Four sliding rods, 16 mm thick, pass through the aluminium rails of a gripper frame. Each needs a holder for its bush on the rail's outer face.

Datum: the rod's axis where it meets that face. The rail is 80 mm high, with 8 mm T-slots running lengthwise 20 mm above and 20 mm below the axis. The rail's own hole is 32 mm. The bush is a bought part, 28 mm outside and 37 mm long, with a 48 mm flange held by four M4 screws on a 38 mm circle.

The rod loads the bush with up to 0.4 kN across its axis. It must be possible to line the bush up with a second guide inside the frame before tightening. A screw head on the rail begins 51 mm to one side of the axis, and the moving gripper comes within 43 mm of the rail's face. Annual need: 200. Clean indoor air.

The rail's hole leaves 2 mm around the bush, so this plate alone sets the rod's position. It is a 70 x 64 mm blank, laser-cut from 10 mm 6061-T6. The bush's seat is then bored to 28 mm H7 on the mill, because a laser edge is too rough and tapered for a fit. Four M4 threads on the 38 mm circle go through the full 10 mm.

Two M6 screws hold it, one in each T-slot, at opposite corners: 26 mm to the side and 20 mm up or down. While they are loose, the plate slides along the rail until the rod runs freely. At 35 mm to each side it clears the screw head at 51 mm. With the 6 mm bush flange it stands 16 mm off the rail, well short of the moving gripper. The plate is anodised, with the fitted bore masked.

The part in CadQuery (millimetres):

```python
"""Bush plate."""

import math
import cadquery as cq

SIDES = (-1, 1)
CLEAR = {4: 4.5, 5: 5.5, 6: 6.6, 8: 9, 10: 11, 12: 13.5, 16: 17.5}
BORE_LEAD = 0.5
SERIES_40 = (40, 8.2, 4.5, 20, 7, 12.2, 6.8, 6, 3)
CELL = SERIES_40[0]
BUSH_PLATE = (70, 64, 10)
BUSH_PLATE_HOLES = 52
BUSH_D = 28
BUSH_PCD = 38


def bush_plate_screws():
    return [(s * BUSH_PLATE_HOLES / 2, s * CELL / 2) for s in SIDES]


def bush_screws():
    return [(BUSH_PCD / 2 * math.cos(k * math.pi / 2), BUSH_PCD / 2 * math.sin(k * math.pi / 2)) for k in range(4)]


result = (
    cq.Workplane("XY")
    .rect(*BUSH_PLATE[:2])
    .extrude(BUSH_PLATE[2])
    .edges("|Z")
    .fillet(3)
    .faces(">Z")
    .workplane(origin=(0, 0, BUSH_PLATE[2]))
    .cskHole(BUSH_D, BUSH_D + 2 * BORE_LEAD, 90)  # H7, for a flanged 16 mm bush
    .pushPoints(bush_screws())
    .hole(4)
    .pushPoints(bush_plate_screws())
    .hole(CLEAR[6])
)
```
